- Rear panel of the hood round a robot's pedestal. It carries the hood's plastic top and holds its removable front wall.
- Datum: deck surface, middle of the width, panel's outer face.
- Deck: two M5 screws at x ±250 mm, 14 mm behind the face, driven from above.
- Front wall: 559 mm between its inner faces. Four M5 screws hold it from behind, at x ±250 mm, heights 27 and 282 mm.
- Top: its flat underside lies at 331.5 mm and is bonded on. Its sides lean in at 45° from 302.5 mm height.
- A 40 mm cable grommet at x 0, height 74 mm.
- An emergency stop with 22 mm thread, 235 mm from the middle toward the vehicle's right, height 254 mm.
- Load: a hand striking the stop.
- Indoors; yearly need 150.

Two neighbours need ledges in opposite directions: the top wants a bonding face inside the hood, and the deck screws must be reached from outside. One sheet bent to a Z gives both. The upper flange runs forward under the top; the foot runs 22 mm backward with two 6 mm holes.

I use 1.5 mm DC01, laser cut and bent twice. It is 558.2 mm wide, which leaves 0.4 mm a side for the front wall to slide past. The upper corners are cut at 45° to follow the top's leaning sides, and the upper flange is shortened there to about 472 mm.

Holes of 7 mm for the wall's M5 screws let it settle against its neighbours before it is tightened. The stop's 22.3 mm hole lies 44 mm from the side edge, which leaves room for its nut.

The model, in CadQuery:

```python
"""Hood back, in the vehicle's coordinates: the deck's surface lies at z = 346 and the panel's outer face at y = 22; y points backward, and the vehicle's right is -x."""

import cadquery as cq

SHEET = 1.5  # this panel and the front wall
DECK_Z = 346
SHELL, SEAM_GAP = 3, 0.4  # the plastic top's thickness, and the gap left at the panel's sides
ARM_Z = 681
BUTTON_HOLE = 22.3
HOOD_W = 562
HOOD_BACK = 22
HOOD_CHAMFER = 32
HOOD_TOP = ARM_Z - 0.5
HOOD_WALL_TOP = HOOD_TOP - HOOD_CHAMFER
HOOD_FLANGE = 22
HOOD_SCREW_X = 250
HOOD_BRACES_Z = (385, 640)
GROMMET_Z, GROMMET_HOLE = 420, 40
HOOD_STOP_AT = (-235, 600)  # x and z; the stop button stands proud of the panel, in reach from the vehicle's right and from behind

HOOD_SCREWS = [(s * HOOD_SCREW_X, HOOD_BACK + HOOD_FLANGE - 8) for s in (-1, 1)]


def brace_screw_places(z):
    return [(s * HOOD_SCREW_X, z - HOOD_FLANGE / 2 - 1) for s in (-1, 1)]


x, top, face = HOOD_W / 2 - SHEET - SEAM_GAP, HOOD_TOP - SHELL, HOOD_BACK - SHEET
lean = HOOD_W / 2 - SHELL * 2**0.5 - 2 * SEAM_GAP

part = (
    cq.Workplane("YZ")
    .moveTo(face - HOOD_FLANGE, top - SHEET)
    .lineTo(face - SHEET, top - SHEET)
    .tangentArcPoint((SHEET, -SHEET))
    .lineTo(face, DECK_Z + 2 * SHEET)
    .tangentArcPoint((2 * SHEET, -2 * SHEET))
    .lineTo(HOOD_BACK + HOOD_FLANGE, DECK_Z)
    .lineTo(HOOD_BACK + HOOD_FLANGE, DECK_Z + SHEET)
    .lineTo(HOOD_BACK + SHEET, DECK_Z + SHEET)
    .tangentArcPoint((-SHEET, SHEET))
    .lineTo(HOOD_BACK, top - 2 * SHEET)
    .tangentArcPoint((-2 * SHEET, 2 * SHEET))
    .lineTo(face - HOOD_FLANGE, top)
    .close()
    .extrude(x, both=True)
)

for s in (-1, 1):
    corner = [(x + 1, HOOD_WALL_TOP - 0.1), (lean, HOOD_WALL_TOP - 0.1), (lean - 25, HOOD_WALL_TOP + 24.9), (lean - 40, HOOD_WALL_TOP + 24.9), (lean - 40, top + 1), (x + 1, top + 1)]
    part = part.cut(cq.Workplane("XZ").polyline([(s * u, v) for u, v in corner]).close().extrude(2 * HOOD_BACK, both=True))

deck_holes = cq.Workplane("XY", origin=(0, 0, DECK_Z)).pushPoints(HOOD_SCREWS).circle(3).extrude(SHEET)

panel_holes = (
    cq.Workplane("XZ", origin=(0, HOOD_BACK, 0))
    .pushPoints([(0, GROMMET_Z)])
    .circle(GROMMET_HOLE / 2)
    .pushPoints([HOOD_STOP_AT])
    .circle(BUTTON_HOLE / 2)
    .pushPoints([at for z in HOOD_BRACES_Z for at in brace_screw_places(z)])
    .circle(3.5)
    .extrude(SHEET)
)

result = part.cut(deck_holes).cut(panel_holes)
```
